The left room of an outdoor switchgear house needs a floor; 40 are made a year. Datum: the house's left front corner, x right, y back.

- It lies at z 102 on a welded steel base and fills the room from x 3 to x 680, and from y 3 to y 1978.
- Floor anchors at x 340, y 27.2 and 1953.8 must stay reachable through 30 mm holes in the base below.
- A copper earth bar, 50.8 × 6.35 mm, rises through it, centred at x 275, y 533.2.
- A 0.5 kg heater is held by M6 screws at (160, 520) and (160, 760), with no access from below.
- The rear cover, about 34 kg, has its outer face at y 1981 and is 3 mm thick. It must stand on the floor while its screws go in. Its foot is notched for this at x 41 to 69 and 651 to 679, up to the floor's top.

Everything here lies in one plane, so the floor is a flat laser-cut sheet of mild steel, welded to the base and painted with the house.

The thickness is 3.04 mm. That holds three threads of M6, so the heater screws into tapped holes and needs no nuts underneath.

The rear cover stands on two ledges, 20 mm wide, that are cut in one with the sheet. They reach through the cover's notches to y 1983, 2 mm past its outer face, so they carry the cover's whole thickness while it is being screwed on.

The anchor holes are 33 mm, 3 mm larger than those in the base, to allow for welding errors. The slot for the earth bar is 53.8 × 9.35 mm and leaves 1.5 mm all round. Long cut edges are broken 0.25 mm for the fitters' hands.

The model, in FreeCAD:

```python
"""Switch bay floor, for the house's left room.

The origin is at x 340, y 0, z 102 of the house: the room's middle, the house's front, the floor's underside.
"""

import FreeCAD as App
import Part
from FreeCAD import Vector

T = 3.04  # 11 gauge sheet; M6 is tapped in it, three pitches, in place of clinch nuts
EDGE_BREAK = 0.25  # on pieces too large to tumble, cut edges that a hand meets are sanded off before the coat
BAR_W = 50.8
BAR_T = 6.35
SWITCH_BAY = 680
DEPTH = 1981
BASE_IN = 4.2
ANCHOR_ACCESS = 30
ANCHOR_IN = 23
SEAM_FLANGE = 40
SWITCH_COVER_W = SWITCH_BAY - SEAM_FLANGE
COVER_NOTCH, LEDGE_W, LEDGE_OUT = 28, 20, 2  # a rear cover stands by its notched corners on two ledges of the floor
EARTH_Y = 530
EARTH_LINK_X = 275  # middle of the earth bar that rises through the floor
HEATER_PITCH = 240
SWITCH_HEATER = (160, 640)  # the heater's middle; it lies along the end wall


def holes(d, points):
    return [Part.makeCylinder(d / 2, T, Vector(x, y, 0)) for x, y in points]


def slab(size, centre=(0, 0), radius=3):
    """Extrudes a rectangle with rounded corners."""
    corner = Vector(centre[0] - size[0] / 2, centre[1] - size[1] / 2, 0)
    box = Part.makeBox(size[0], size[1], T, corner)
    return box.makeFillet(radius, [e for e in box.Edges if e.BoundBox.ZLength > T / 2])


def break_edges(sheet, size, longer=45):
    """Deburrs the cut edges over a given length; a size of 0 gives the piece as it leaves the machines, before the sander."""
    if not size:
        return sheet
    return sheet.makeChamfer(size, [e for e in sheet.Edges if e.Length > longer])


left = SWITCH_BAY / 2 - T
right = SWITCH_BAY / 2
heater_x, heater_y = SWITCH_HEATER[0] - SWITCH_BAY / 2, SWITCH_HEATER[1]
link = EARTH_LINK_X - SWITCH_BAY / 2
inset = COVER_NOTCH - LEDGE_W / 2

floor = slab((left + right, DEPTH - 2 * T), ((right - left) / 2, DEPTH / 2), 4)
ledges = [
    slab((LEDGE_W, LEDGE_W), (x, DEPTH + LEDGE_OUT - LEDGE_W / 2), 2)
    for x in (right - SWITCH_COVER_W + inset, right - inset)
]
floor = floor.multiFuse(ledges).removeSplitter()

cuts = holes(ANCHOR_ACCESS + 3, [(0, y) for y in (BASE_IN + ANCHOR_IN, DEPTH - BASE_IN - ANCHOR_IN)])
cuts += holes(6, [(heater_x, heater_y + s * HEATER_PITCH / 2) for s in (-1, 1)])
cuts.append(slab((BAR_W + 3, BAR_T + 3), (link, EARTH_Y + BAR_T / 2), 1.5))
floor = floor.cut(cuts)

result = break_edges(floor, EDGE_BREAK)
Part.show(result)
```
